A diaphragm vacuum pump has six one-way valves, all alike, each opening once a turn at 2,700 rpm and shutting by itself against up to 0.15 N/mm² in warm water and ethanol vapour. With the datum at the centre of the valve's port, the part lies in an 18.4 mm round pocket with a 1.7 mm radius side recess at x −9.2, between two faces 1.1 mm apart: one is a flat seat with a 5.5 mm port, the other has a 0.35 mm high sealing bead on a 14.8 mm circle, and inside it a recess 12 mm across and 0.7 mm deep with a 5 × 11.6 mm slot along y, through which gas must pass while the valve is open. At 2,000 pumps a year, 12,000 are needed.

I make frame, hinge and flap as one flat piece, die-cut from 1 mm FKM sheet. The rubber suits water and ethanol and seals on a plain seat, and a flat shape needs only a steel-rule die.

The sheet is 1 mm thick because the bead leaves 0.75 mm, a squeeze of a quarter. The flap also gets 0.1 + 0.7 = 0.8 mm of lift before the recess stops it.

The flap is 8.4 mm across and overlaps the 5.5 mm port by 1.45 mm all round. Shut, it holds 0.15 × π × 2.75² = 3.6 N. A gap of 1.8 mm round it lets the gas by, and the slot stays open for 1.6 mm beyond the flap at each end.

The hinge is a neck 6 mm wide on the −x side. Turned a quarter, it would lie over one end of the slot, so a tab of 1.5 mm radius keys the disc in the side recess. Both faces are alike, so it can go in either way up.

The part in OpenSCAD (millimetres):

```openscad
// Valve plate.

$fn = 96;

valve_d = 18;
valve_t = 1;
valve_room_d = 12;
valve_bead_r = 7.4;
// a tab keeps the flap's neck off the slot
valve_tab_x = -9.2;
valve_tab_r = 1.5;

flap_r = 4.2;
flap_neck = 6;

module valve() {
    linear_extrude(valve_t) {
        difference() {
            circle(d = valve_d);
            circle(d = valve_room_d);
        }
        circle(flap_r);
        translate([-valve_bead_r, -flap_neck / 2])
            square([valve_bead_r, flap_neck]);
        translate([valve_tab_x, 0])
            circle(valve_tab_r);
    }
}

valve();
```
